The rear half of a disinfector's round middle shell, taken off to reach the filters. Datum: the unit's axis at the floor, x right, y rear, z up, in mm.

- Front half: ends at y = 0; outer radius 160 up to z = 548, 173 from z = 553. A lip runs on to y = 2, from 1.6 to 3 under its outside.
- Below, a drum ends at z = 407, with a collar of radius 156.6 up to 412. Above, a handle begins at z = 712.
- Decks inside reach radius 154.5 at z = 440 and 168 at z = 711.
- Rear-facing steel tabs with M4 threads: (30, 144, 426) and (±117, 108, 698).
- A safety switch must be pressed to y = 135.75 at x = −30, z = 420.9, through a slot 13 wide and 4 high in a plate whose outer face is at y = 144.
- Comes off straight to the rear with a screwdriver; wiped daily.
- 3,000 a year.

The cover continues the front half's outline, so it is a half shell with 3 mm walls and the same step from radius 160 to 173. It is moulded in flame-retardant ABS. Shell, bosses and blade all lie along y, the way the cover comes off, so an open-and-shut mould makes it.

- Along both edges only the outer 1.4 mm of wall runs forward, over the front half's lip, with a 0.5 mm seam. The ends clear drum and handle by 0.8 and 0.5 mm.
- Three hollow bosses reach in to the tabs. Each screw bears on a 2.5 mm floor at the bottom of a pocket. Its 5.5 mm hole gives 0.75 mm of play each way.
- A blade of 8 × 1.5 mm presses the switch. In the slot it has 2.4 mm a side and 1.15 above and below, more than the screws' play, so it always enters. A cross rib stiffens its root.

CAD program (CadQuery, mm):

```python
"""Service cover. The rear half of the middle shell."""

import math
import cadquery as cq

WALL = 3  # mouldings
DRUM_TOP = 407
WAIST_R, SLEEVE_R, STEP_Z, STEP_H, LAP, SEAM = 160, 173, 548, 5, 2, 0.5
RING_Z = 712
SHELL_FOOT, SHELL_TOP = DRUM_TOP + 0.8, RING_Z - SEAM  # the cover hangs from the decks, with a seam at each end
DECK_T = 2
DECK_Z = 440
TAB_HOLE = 14
RELIEF = 2
LOW_SCREW_X, LOW_TAB_Y, REAR_TABS = 30, 144, (117, 108)  # tabs that the service cover is screwed to
LOW_SCREW_Z, HIGH_SCREW_Z = DECK_Z - TAB_HOLE, RING_Z - TAB_HOLE
LOOSE = {4: 5.5, 5: 6.6, 6: 8}  # where a moulding meets the frame
SWITCH_SIZE = (28, 20, 10.3)
SWITCH_GAP = 14
COVER_SWITCH_X = -30
PLUNGER_RANGE = (-2.25, 4.75)  # a door switch sits 2.25 past its trip point and 2.25 short of its bottom, and needs no setting
SHIELD_GAP = 1.5
BLADE_SIZE = (8, 1.5)
TIP_Y = LOW_TAB_Y - DECK_T - SHIELD_GAP - PLUNGER_RANGE[1]  # the plunger's tip, pressed in
TIP_Z = DECK_Z - SWITCH_GAP - SWITCH_SIZE[2] / 2


def outline(points):
    """A closed sketch through (x, y) or (x, y, corner radius)."""
    wire = cq.Wire.makePolygon([cq.Vector(p[0], p[1], 0) for p in points], close=True)
    sketch = cq.Sketch().face(wire)
    for x, y, radius in (p for p in points if len(p) > 2):
        sketch = sketch.vertices(cq.selectors.NearestToPointSelector((x, y, 0))).fillet(radius).reset()
    return sketch


def shell_line(inside):
    """The middle shell's side, so far under its outside, from the bottom up."""
    rise = inside * 0.7
    return [
        (WAIST_R - inside, SHELL_FOOT),
        (WAIST_R - inside, STEP_Z + rise, 1 + inside),
        (SLEEVE_R - inside, STEP_Z + STEP_H + rise, 4 - inside),
        (SLEEVE_R - inside, SHELL_TOP),
    ]


def shell_section(outer, inner):
    return outline(shell_line(outer) + shell_line(inner)[::-1])


def cover_screws():
    """Where the service cover meets the decks' tabs."""
    return [(LOW_SCREW_X, LOW_TAB_Y, LOW_SCREW_Z)] + [(side * REAR_TABS[0], REAR_TABS[1], HIGH_SCREW_Z) for side in (-1, 1)]


def shell_room(inside):
    profile = outline([(0, SHELL_FOOT), *shell_line(inside), (0, SHELL_TOP)])
    return cq.Workplane("XZ").placeSketch(profile).revolve(360, (0, 0, 0), (0, 1, 0))


def screw_cones(r1, r2, height, start=0):
    """A cone along +Y at each of the cover's screws."""
    cones = [
        cq.Solid.makeCone(r1, r2, height, cq.Vector(x, y + start, z), cq.Vector(0, 1, 0))
        for x, y, z in cover_screws()
    ]
    return cq.Workplane(obj=cq.Compound.makeCompound(cones))


def flared_bar(y, width, height, length, flare=0.6):
    """A bar along +Y from the switch's axis, widening by the flare angle on each side."""
    grow = 2 * length * math.tan(math.radians(flare))
    return (
        cq.Workplane(cq.Plane((COVER_SWITCH_X, y, TIP_Z), (1, 0, 0), (0, 1, 0)))
        .rect(width, height)
        .workplane(offset=length)
        .rect(width + grow, height + grow)
        .loft()
    )


# a blade reaches through the deck's slot to the interlock
blade = flared_bar(TIP_Y, *BLADE_SIZE, WAIST_R - TIP_Y).faces("<Y").edges().chamfer(0.3)
# a rib across its root
rib = flared_bar(LOW_TAB_Y + RELIEF, BLADE_SIZE[1], 12, WAIST_R - LOW_TAB_Y)
bosses = blade.union(rib).union(screw_cones(7, 7.5, 28)).intersect(shell_room(WALL / 2))

cover = cq.Workplane("XZ").placeSketch(shell_section(0, WALL)).revolve(180, (0, 0, 0), (0, 1, 0))
cover = cover.cut(cq.Workplane("XZ", origin=(0, SEAM, 0)).rect(3 * SLEEVE_R, 3 * RING_Z).extrude(5))

lap = cq.Workplane("XZ").placeSketch(shell_section(WALL / 2 - 0.1, WALL + 0.5)).extrude(-(LAP + SEAM))
cover = cover.cut(lap).cut(lap.mirror("YZ"))

cover = cover.union(bosses).cut(screw_cones(4.8, 5.3, 28, start=2.5))
for x, y, z in cover_screws():
    hole = cq.Workplane("XZ", origin=(x, y, z)).circle(LOOSE[4] / 2).extrude(3, both=True)
    cover = cover.cut(hole)

result = cover
```
